- This bracket carries a robot's whole arm and links two servos at the shoulder.
- Datum: the roll axis z, at the middle of the arm's servo; x points to the body.
- Arm side: two discs, 20 across, with faces at z = ±19.5. Each has four M2 threads on a 14 mm circle, on and across the x axis. Only one disc drives; the other idles.
- Body side: two M2 threaded posts end at x = 20.0, at y = z = +4.95 and y = z = -4.95.
- The arm turns 170° about z and sweeps a radius of 15.5. Its lead lies in the space beyond that.
- The arm's plug passes on one side of the base in a left shoulder and on the other in a right one, so keep within y = ±11. A cover leaves room to z = ±21.1.
- Worst load: a blocked servo, 1.67 N m about z.
- 24,000 a year. Twelve more brackets in each robot have the same reach and disc spacing.

Since the other brackets share this reach and spacing, one progressive die can blank and bend them all, and only the holes in the base differ. The sheet is 5052-H32, which takes the bends cold, at an inside radius of 3 mm.

A blocked arm twists the base between the driven cheek and the posts. With 1.52 mm sheet, 21 wide, the shear is 1,670 / (21 x 1.52² / 3) = 103 MPa, just under the yield in shear of about 110. Sheet of 1.2 mm would reach 166 and stay bent. The posts stand on a diagonal, so 1.67 x cos 45° = 1.18 N m of that torque acts about the line through them and bends them. That has to be tested with a blocked arm.

The base lies at x = 18.5, 3 mm clear of the arm's sweep. Its two screws are countersunk, so that the heads do not fill the space of the lead. The width of 21 leaves the plug its way on either side, so one bracket serves both shoulders. The cheeks end in a half circle round the axis, with a 6 mm eye in the middle and four 2.2 mm holes.

The part in FreeCAD (millimetres):

```python
"""Shoulder fork."""

import math
import FreeCAD as App
import Part
from FreeCAD import Vector

M2_HOLE = 2.4
HORN_PCD = 14
HORN_FACE = 19.5
HORN_HOLES, SLANTED_HOLES = ([(HORN_PCD / 2 * math.cos(math.radians(a)), HORN_PCD / 2 * math.sin(math.radians(a))) for a in range(first, 360, 90)] for first in (0, 45))
SHEET, FORK_W, REACH = 1.52, 21, 18.5
BEND_R = 3  # inside
FORK_EYE = 6
FORK_HOLE = 2.2
HUB_HOLES = SLANTED_HOLES[0::2]
SUNK_D = 4.2
FORK_OUT, FORK_BASE = HORN_FACE + SHEET, REACH + SHEET
CHEEK_OUT = 25
holes = HUB_HOLES


def bend_block(x_min, x_max, half_height, radius):
    """Block along x with its two bends rounded at x_max."""
    block = Part.makeBox(x_max - x_min, 2 * FORK_W, 2 * half_height, Vector(x_min, -FORK_W, -half_height))
    bends = [e for e in block.Edges
             if abs(e.CenterOfMass.x - x_max) < 1e-4 and abs(abs(e.CenterOfMass.z) - half_height) < 1e-4]
    return block.makeFillet(radius, bends)


section = bend_block(-FORK_W, FORK_BASE, FORK_OUT, BEND_R + SHEET).cut(
    bend_block(-2 * FORK_W, REACH, HORN_FACE, BEND_R))

# outline of the cheeks, round about the horn axis
r = FORK_W / 2
z = -CHEEK_OUT
outline = Part.Wire([
    Part.Arc(Vector(0, r, z), Vector(-r, 0, z), Vector(0, -r, z)).toShape(),
    Part.LineSegment(Vector(0, -r, z), Vector(2 * REACH, -r, z)).toShape(),
    Part.LineSegment(Vector(2 * REACH, -r, z), Vector(2 * REACH, r, z)).toShape(),
    Part.LineSegment(Vector(2 * REACH, r, z), Vector(0, r, z)).toShape(),
])
bracket = section.common(Part.Face(outline).extrude(Vector(0, 0, 2 * CHEEK_OUT)))

bracket = bracket.cut(Part.makeCylinder(FORK_EYE / 2, 2 * CHEEK_OUT, Vector(0, 0, -CHEEK_OUT)))
for x, y in HORN_HOLES:
    bracket = bracket.cut(Part.makeCylinder(FORK_HOLE / 2, 2 * CHEEK_OUT, Vector(x, y, -CHEEK_OUT)))

# countersunk from the inside of the base
for at in holes:
    start, out = Vector(REACH, *at), Vector(1, 0, 0)
    bracket = bracket.cut(Part.makeCylinder(M2_HOLE / 2, 2 * SHEET, start, out))
    bracket = bracket.cut(Part.makeCone(SUNK_D / 2, M2_HOLE / 2, (SUNK_D - M2_HOLE) / 2, start, out))

result = bracket.removeSplitter()
Part.show(result)
```
